A cast-resin bushing is held against a transformer tank's wall by this part, which spreads the force of three nuts over the bushing's flange.

- The bushing's flange is 98 mm in diameter, with its front face 18 mm from the wall. A 70 mm collar rises from its middle.
- Three 9.5 mm studs stand on a 111 mm circle, one at the top, and end 35 mm from the wall. Their nuts are 8.8 mm high.
- The next bushing is 135 mm to the side, with the same fixing.
- It must squeeze a gasket until the flange lands on the wall, and hold against 75 kPa of gas pressure over a 92 mm circle.
- The conductor inside carries 600 A at 60 Hz.
- A bare brass tag on the flange must be earthed through this part to the studs.
- Damp, unheated cabinet.
- Six per transformer, so 1,200 a year.

The clamp closes round one phase's 600 A, where a magnetic ring would heat, so it is stainless steel 304. It stays bare, because it takes the earth from the brass tag to the studs, and paint would break that path. Passivating is enough against damp.

A 71 mm bore passes the 70 mm collar and leaves a band 13.5 mm wide bearing on the flange. The resin is thus pressed all round and not at three points.

The ring is 111 mm across, with three ears of 14 mm radius round the stud holes. A full disc out to the ears would be 139 mm wide and foul the next clamp at 135 mm. With one ear up, the clamp is 124 mm wide and leaves 11 mm. The ears run into the ring with 8 mm fillets.

Gas pressure pushes with only 0.075 × π × 46² = 500 N. At 6 mm thick, clamp and nut end 2.2 mm short of the studs' tips. It is laser cut and tumbled.

The model, in OpenSCAD:

```openscad
// HV clamp.

$fn = 192;

M10_HOLE = 11;
HV_STUD_CIRCLE = 111;
CONE_COLLAR = 70;
BUSHING_CLAMP_T = 6;
HV_EAR_R = 14;
HV_EAR_BLEND = 8;

module at_studs() {
    for (a = [90, 210, 330])
        rotate(a) translate([HV_STUD_CIRCLE / 2, 0]) children();
}

module face() {
    difference() {
        // disc and ears, with the inner corners between them blended
        offset(r = -HV_EAR_BLEND) offset(delta = HV_EAR_BLEND) {
            circle(r = HV_STUD_CIRCLE / 2);
            at_studs() circle(r = HV_EAR_R);
        }
        circle(r = CONE_COLLAR / 2 + 0.5);
        at_studs() circle(r = M10_HOLE / 2);
    }
}

linear_extrude(height = BUSHING_CLAMP_T) face();
```
